Twin telescopic struts run along the inside of a posable figure's right arm and right thigh. Each has two brass tubes, from which two thin rods slide. This block sits at the tubes' open end, holds them parallel and looks like a cylinder's gland.

- Tubes: 3 mm outside diameter, square-cut.
- Positions, seen along the strut from its pivot line: front tube 1.2 mm behind and 0.6 mm toward the limb; rear tube 4.6 mm behind and 0.6 mm away from the limb.
- The tubes' ends are flush with the block's lower face, and the rods must pass freely.
- The limb twists close by: stay within 3.5 mm of the pivot line on that side. With the arm straight down and twisted fully inward, a boss on its front comes to 2.5 mm from that line, 1.5 to 2.5 mm ahead of it.
- No load beyond handling. It is never taken apart.
- Both limbs use the same block, so 300 a year.

Nothing but handling loads this block, so its size follows from the tubes. I print it in PA12 and bond the tubes in.

The bores are 3.1 mm, which leaves 0.05 mm all round for epoxy. Printed holes can come out tighter than that, so I run a 3.1 mm drill through them before bonding. The tubes' centres are √(3.4² + 1.2²) = 3.6 mm apart, so a web of 0.5 mm stays between the bores. The block is 5.6 mm long. Each tube then has π × 3 × 5.6 = 53 mm² of bond, and the length keeps the pair parallel. A lead-in at the upper mouth helps the tubes enter.

Toward the limb the block ends 2.8 mm from the pivot line, inside the 3.5 mm allowed, with 0.65 mm of wall beside the front tube. The arm's boss sets how far forward it may reach: with a front face 2.4 mm ahead of the line, the boss would run 0.3 mm into the front corner at full inward twist. So the front face lies 1.2 mm ahead of the line, which clears the boss by 0.3 mm and leaves 0.85 mm of wall in front of the bore. On the far side a small ear stands out and gives the plain block the outline of a machined gland. The edges have 0.5 mm chamfers.

The model, in CadQuery:

```python
"""Side strut gland right."""

import cadquery as cq

LEAD = 0.3  # lead-in of the bores
BOND = 0.1  # play for the epoxy round a sleeve, on the diameter
THIN_SLEEVE = 3
GLAND_L = 5.6
GLAND_FRONT = 1.2  # ahead of the pivot line, behind the arm's boss at full inward twist
SIDE_PAIR = [(-1.2, 0.6), (-4.6, -0.6)]  # the twin sleeves under the arm and inside the thigh
SIDE_BACK = -7
SIDE_WIDTH, SIDE_EAR = (-3, 2.8), -4.6


def block(box, edge):
    size = [hi - lo for lo, hi in box]
    corner = tuple(lo for lo, hi in box)
    return cq.Workplane("XY").box(*size, centered=False).edges().chamfer(edge).translate(corner)


def side_block(span, top):
    body = block((SIDE_WIDTH, span, (SIDE_BACK, top)), 0.5)
    ear = block(((SIDE_EAR, 0), (span[0] + 0.5, span[1] - 1), (SIDE_BACK + 1, 0.5)), 0.5)
    return body.union(ear)


def make_side_strut_gland_left():
    d = THIN_SLEEVE + BOND
    return (
        side_block((0, GLAND_L), GLAND_FRONT)
        .copyWorkplane(cq.Workplane("ZX", origin=(0, GLAND_L, 0)))
        .pushPoints(SIDE_PAIR)
        .cskHole(d, d + 2 * LEAD, 90)
    )


piece = make_side_strut_gland_left()

result = piece.mirror("YZ")
```
